Design the fixed axle for a press roller that runs overhung from one side of a thick steel wall.

Measure from the wall's roller-side face, positive toward the roller.
- Wall: 70 mm thick, with a 90 mm bore right through.
- From 0 to 12 mm: a loose spacer ring, bore 90.3 mm.
- From 12 to 79 mm: the bearing, bore 90 mm. Its inner ring stands still, is 115 mm across, and must be held endwise.
- Beyond the bearing the turning roller leaves an opening 128 mm across.
- On the far side of the wall lies a round end plate, 15 mm thick, with two 13.5 mm holes 50 mm apart.
- Load: 150 kN radial in normal work, 160 kN at most, acting 45 mm from the wall.
- The roller turns slowly, in mill scale.
- Quantity: 20 a year.

Bending at the wall face sets the strength: 160 kN × 45 mm = 7.2 kN m. On a 90 mm round that is about 101 MPa, which 42CrMo4 carries with ample reserve. The pin is turned from bar, hardened, and ground to 89.98 mm, so it slides into both the wall and the bearing.

A head 108 mm across and 12 mm thick bears on the bearing's inner ring. It stays 10 mm clear, all round, of the roller's 128 mm opening.

The shank ends 68 mm inside the 70 mm wall. The end plate therefore seats on the wall and not on the pin. Two M12 screws through it, in threads 32 mm deep, draw the head, inner ring and spacer tight against the wall. The edges are chamfered to start the pin in the bores.

The model, in CadQuery:

```python
"""Roller pin."""

import cadquery as cq

PITCH = {4: 0.7, 5: 0.8, 6: 1, 8: 1.25, 10: 1.5, 12: 1.75, 16: 2, 20: 2.5, 24: 3}

UPPER_BEARING = (90, 140, 67)
PIN_SPACER_L = 12
BEARING_END = PIN_SPACER_L + UPPER_BEARING[2]
ROLLER_PIN = [(0, -68), (44.99, -68), (44.99, BEARING_END), (54, BEARING_END), (54, BEARING_END + 12), (0, BEARING_END + 12)]
KEEPER_SCREWS = [(-25, 0), (25, 0)]


def core_hole(d, pitch):
    """The stock drill for a thread."""
    return round(d - pitch + 0.01, 1) if d < 13 else round((d - pitch) * 4) / 4


def tapped(d, depth):
    """Blind threads, with the core hole three pitches deeper."""
    pitch = PITCH[d]
    core = core_hole(d, pitch)
    core_depth = depth + 3 * pitch
    return (
        cq.Workplane("XZ")
        .polyline([
            (0, 0),
            (d / 2, 0),
            (d / 2, depth),
            (core / 2, depth),
            (core / 2, core_depth),
            (0, core_depth + 0.3 * core),  # the drill's point
        ])
        .close()
        .revolve(360, (0, 0, 0), (0, 1, 0))
    )


def make_roller_pin():
    piece = (
        cq.Workplane("XZ")
        .polyline(ROLLER_PIN)
        .close()
        .revolve(360, (0, 0, 0), (0, 1, 0))
        .faces("<Z").edges().chamfer(1)
        .faces(">Z").edges().chamfer(2)
    )
    screw_hole = tapped(12, 32)
    for x, y in KEEPER_SCREWS:
        piece = piece.cut(screw_hole.translate((x, y, ROLLER_PIN[0][1])))
    return piece


result = make_roller_pin()
```
